A push rod clips on this ball, which stands on a servo's plastic horn. Heights are from the horn's upper face.

- Rod end: a plastic link for a 4.75 mm ball, which swivels constantly.
- Horn: 2 mm thick, with a 2.0 mm through hole, chamfered 0.15 mm at the upper face. It can be reached from both sides before it goes on the servo.
- Free space: down to -5.0 mm, where the servo's housing passes, and up to 7 mm.
- Load: 53 N sideways at the ball, reversing many times a second.
- It must not work loose under vibration, and has to resist exhaust oil and damp.
- Quantity: 20,000 a year.

The stud is turned on an automatic lathe from solution-annealed stainless 17-4PH, then aged to H1025. The ball is polished last, as ageing leaves a tint, and needs no plating that could wear into the link. The ball's centre is 3.1 mm above the horn, so the worst bending at the foot is 53 x 3.1 = 164 N mm. On a 2 mm shank that is about 210 MPa. On the 1.5 mm core of an M2 thread it would be nearly 500 MPa before any notch effect, so no thread may lie there. The shank stays full for 1.6 mm with a 0.2 mm root radius, and the M2 thread starts below it.

Even so, a stud of stainless 303, which turns more easily, would be too weak. In 303 the root radius raises the stress about 1.4 times in fatigue, to some 290 MPa, a fifth more than the 240 MPa or so that it bears under a reversing load. The clamped flange takes a share of the bending, but the plastic creeps and the clamping slackens, so this can't be counted on. The harder 17-4PH feels the notch more, about 1.6 times, which makes some 330 MPa, but it bears about 500 MPa.

A 3.8 mm flange spreads the clamping on the plastic. The stud ends at -4.8 mm, enough for a lock nut with a nylon ring and still clear of the housing. The neck is 2.8 mm, with a smooth cove into the ball.

A 1.5 mm hexagon socket in the ball's flat top holds the stud while the nut is tightened. The pilot hole runs 0.5 mm deeper and takes the broach's chips.

CAD program (FreeCAD, mm):

```python
"""Ball stud, stainless 17-4PH aged to H1025. z = 0 is the underside of the flange."""

import math
import FreeCAD as App
import Part
from FreeCAD import Vector

LEAD_IN = 0.3
BALL_D, BALL_Z, BALL_NECK_D, BALL_NECK_R = 4.75, 3.1, 2.8, 0.5  # for a 4.75 mm ball link
BALL_FLANGE_D = BALL_NECK_D + 2 * BALL_NECK_R
BALL_SOCKET_AF, BALL_SOCKET_H, BALL_FLAT_D = 1.5, 1.5, 2.2
BALL_PILOT_D, BALL_PILOT_H = 1.55, 2  # runs on below the socket and takes the chips of the broach
STUD_D = 2
STUD_L = 4.8
STUD_ROOT_R = 0.2


def ball_profile():
    """(r, z) where the neck's cove leaves the flange, is narrowest and meets the ball, and the ball's flat top."""
    cove_r = BALL_FLANGE_D / 2
    cove_z = BALL_Z - math.sqrt((BALL_D / 2 + BALL_NECK_R) ** 2 - cove_r**2)
    share = BALL_D / (BALL_D + 2 * BALL_NECK_R)
    flat = (BALL_FLAT_D / 2, BALL_Z + math.sqrt(BALL_D**2 - BALL_FLAT_D**2) / 2)
    return (cove_r, cove_z - BALL_NECK_R), (BALL_NECK_D / 2, cove_z), (cove_r * share, BALL_Z + (cove_z - BALL_Z) * share), flat


def polyline(*points):
    return Part.makePolygon([Vector(r, 0, z) for r, z in points]).Edges


def arc(*points):
    return [Part.Arc(*[Vector(r, 0, z) for r, z in points]).toShape()]


cove_foot, neck, cove_top, flat = ball_profile()
root_mid = (STUD_D / 2 + STUD_ROOT_R * (1 - math.sqrt(0.5)), -STUD_ROOT_R * (1 - math.sqrt(0.5)))
edges = polyline(flat, (0, flat[1]), (0, -STUD_L), (STUD_D / 2 - LEAD_IN, -STUD_L), (STUD_D / 2, LEAD_IN - STUD_L), (STUD_D / 2, -STUD_ROOT_R))
edges += arc((STUD_D / 2, -STUD_ROOT_R), root_mid, (STUD_D / 2 + STUD_ROOT_R, 0))
edges += polyline((STUD_D / 2 + STUD_ROOT_R, 0), (BALL_FLANGE_D / 2, 0), cove_foot)
edges += arc(cove_foot, neck, cove_top)
edges += arc(cove_top, (BALL_D / 2, BALL_Z), flat)
stud = Part.Face(Part.Wire(edges)).revolve(Vector(0, 0, 0), Vector(0, 0, 1), 360)

corner_r = BALL_SOCKET_AF / 2 / math.cos(math.pi / 6)
corners = [Vector(corner_r * math.cos(i * math.pi / 3), corner_r * math.sin(i * math.pi / 3), flat[1]) for i in range(6)]
socket = Part.Face(Part.makePolygon(corners + corners[:1])).extrude(Vector(0, 0, -BALL_SOCKET_H))
pilot = Part.makeCylinder(BALL_PILOT_D / 2, BALL_PILOT_H, Vector(0, 0, flat[1] - BALL_PILOT_H))
stud = stud.cut(socket).cut(pilot).removeSplitter()

result = stud
Part.show(result)
```
